This piece carries a servo's planetary reducer in front of a drive housing, in line with a shaft that it turns through a jaw coupling. Two per robot, 24 a year.

All positions are from the shaft's axis. On one side sits the reducer: 90 mm square flange, 80 mm spigot 4 long, four M6 threads on a 100 mm bolt circle. On the other side, four tubular steel spacers come from the housing at 58 mm sideways and 42 mm up and down. Their ends are turned to 19 mm, and an M8 screw runs through each into the housing. The spacers are located true to the shaft, and this part has to pass that on to the reducer.

Peak torque is 173 N m in either direction; reducer and motor together weigh about 9 kg. The hall is dusty.

Alignment is the job here; strength comes easily. 173 N m on four spacers at 71.6 mm radius is 604 N each.

I mill a plate of 146 x 110 x 12 mm from 6061. The reducer's bore, 80.02 mm, and the four spacer seats are machined in one set-up, so their relation depends on the machine and on no re-clamping. The seats are 18.96 mm, a heavy press with 0.04 mm of interference on the 19 mm ends, and 6 mm deep. The other 6 mm of the plate lies under the M8 heads.

The M8 heads stand 6.5 mm clear of the reducer's flange, so they can be reached with it in place. The reducer's M6 screws come from the spacer side through 6.6 mm holes into its own threads. These only clamp; the bore does the centring.

The thinnest wall is 3.5 mm, between a seat and the long edge, over the seat's 6 mm only. Short lead-ins start the spigot and the spacers straight.

CAD program (build123d, mm):

```python
"""Reducer mount."""

import math
from build123d import *

SPACER_Y = 58
SPACER_Z = 42
SPACER_END_D = 19
MOUNT_SEAT = (SPACER_END_D - 0.04, 6)
MOUNT_L, MOUNT_W, MOUNT_T = 146, 110, 12
REDUCER_SPIGOT = 80
REDUCER_PCD = 100
CLEAR = {4: 4.5, 5: 5.5, 6: 6.6, 8: 9, 10: 11, 12: 13.5, 20: 22}
X, Y, Z = Vector(1, 0, 0), Vector(0, 1, 0), Vector(0, 0, 1)
UNDER = (Align.CENTER, Align.CENTER, Align.MAX)


def face(x, y, z, up=Z, along=None):
    """The plane through a point that looks toward up."""
    return Plane((x, y, z), x_dir=(Y if abs(up.X) > 0.9 else X) if along is None else along, z_dir=up)


def grid(dx, dy, x=0, y=0):
    return [(x + i * dx, y + j * dy) for i in (-1, 1) for j in (-1, 1)]


def square_on(pcd):
    return grid(pcd / math.sqrt(8), pcd / math.sqrt(8))


def drill(plane, spots, d, depth):
    with Locations(*[plane.location * Pos(*spot) for spot in spots]):
        Cylinder(d / 2, depth, align=UNDER, mode=Mode.SUBTRACT)


def lead_in(plane, spots, d, size=0.5):
    with Locations(*[plane.location * Pos(*spot) for spot in spots]):
        Cone(d / 2, d / 2 + size, size, align=UNDER, mode=Mode.SUBTRACT)


def top(z):
    return Plane.XY.offset(z)


MOUNT_BORE, MOUNT_CORNER = REDUCER_SPIGOT + 0.02, 10

with BuildPart() as part:
    with BuildSketch():
        RectangleRounded(MOUNT_L, MOUNT_W, MOUNT_CORNER)
    extrude(amount=MOUNT_T)
    drill(top(MOUNT_T), [(0, 0)], MOUNT_BORE, MOUNT_T)  # H7 for the reducer's 80 spigot
    lead_in(top(MOUNT_T), [(0, 0)], MOUNT_BORE)
    drill(top(MOUNT_T), square_on(REDUCER_PCD), CLEAR[6], MOUNT_T)
    drill(top(MOUNT_T), grid(SPACER_Y, SPACER_Z), CLEAR[8], MOUNT_T)
    drill(face(0, 0, 0, -Z), grid(SPACER_Y, SPACER_Z), *MOUNT_SEAT)
    lead_in(face(0, 0, 0, -Z), grid(SPACER_Y, SPACER_Z), MOUNT_SEAT[0])

result = part.part
```
